The cables to one shoulder motor of a robot climb past the rear edge of a cast cheek. They need a fixed point out in the open behind it.

Datum: X up, Y forward, Z = 0 on the cheek's machined pads, with +Z away from the cheek.

- Two pads, 22 mm across, centred at X = 15 and X = 60, both at Y = 54 mm. They can be tapped for M6.
- A padded clamp for a 12 mm bundle sits on the Z = 0 side. Its M6 screw is at X = 95, Y = -56 mm, and must go in without a nut. The cables pass 16 mm behind the screw, at Y = -72 mm.
- The cables may be pulled with 100 N in any direction.
- Dry, dusty air; the bracket moves with the turntable.
- Make 600 a year.

The clamp sits 110 mm behind the pads, so this is a small cantilever. I cut it from 4 mm S235 by laser, 140 mm high and 135 wide, and bend it once. It is tumbled, tapped and painted.

Two 6.6 mm holes match the pads. The clamp's M6 thread is cut straight into the sheet, so nobody has to hold a nut behind it.

The top edge is bent over to a height of 40 mm. This flange runs from the pads toward the clamp and stiffens the sheet against pulls square to it. Even without it, 100 N × 102 mm from the cables to the column of holes nearest the pads, on 104 mm of remaining sheet, gives about 37 MPa. The plate also has nine 12 mm holes.

The part in CadQuery (millimetres):

```python
"""Cable bracket."""

import cadquery as cq

CLEARANCE = {3: 3.4, 4: 4.5, 5: 5.5, 6: 6.6, 8: 9, 10: 11, 12: 13.5, 16: 17.5, 20: 22}  # ISO 273

BRACKET = (140, 135, 40)
BRACKET_THICK = 4
BRACKET_SCREWS, BRACKET_CLIP = [(x, 54) for x in (15, 60)], (95, -56)

length, width, height = BRACKET
thick = BRACKET_THICK
bend = 2 * thick  # outer radius; the inner one is thick

strip = (
    cq.Workplane("XZ")
    .moveTo(0, 0)
    .lineTo(length - bend, 0)
    .tangentArcPoint((length, bend), relative=False)
    .lineTo(length, height)
    .lineTo(length - thick, height)
    .lineTo(length - thick, bend)
    .tangentArcPoint((length - bend, thick), relative=False)
    .lineTo(0, thick)
    .close()
    .extrude(width / 2, both=True)
)

# screw holes
strip = (
    strip.copyWorkplane(cq.Workplane("XY"))
    .pushPoints(BRACKET_SCREWS)
    .circle(CLEARANCE[6] / 2)
    .cutBlind(thick)
)

# tapped hole of the clip
strip = (
    strip.copyWorkplane(cq.Workplane("XY"))
    .pushPoints([BRACKET_CLIP])
    .circle(6 / 2)
    .cutBlind(thick)
)

# cable tie holes
strip = (
    strip.copyWorkplane(cq.Workplane("XY", origin=(60, 0, 0)))
    .rarray(35, 30, 3, 3)
    .circle(12 / 2)
    .cutBlind(thick)
)

result = strip
```
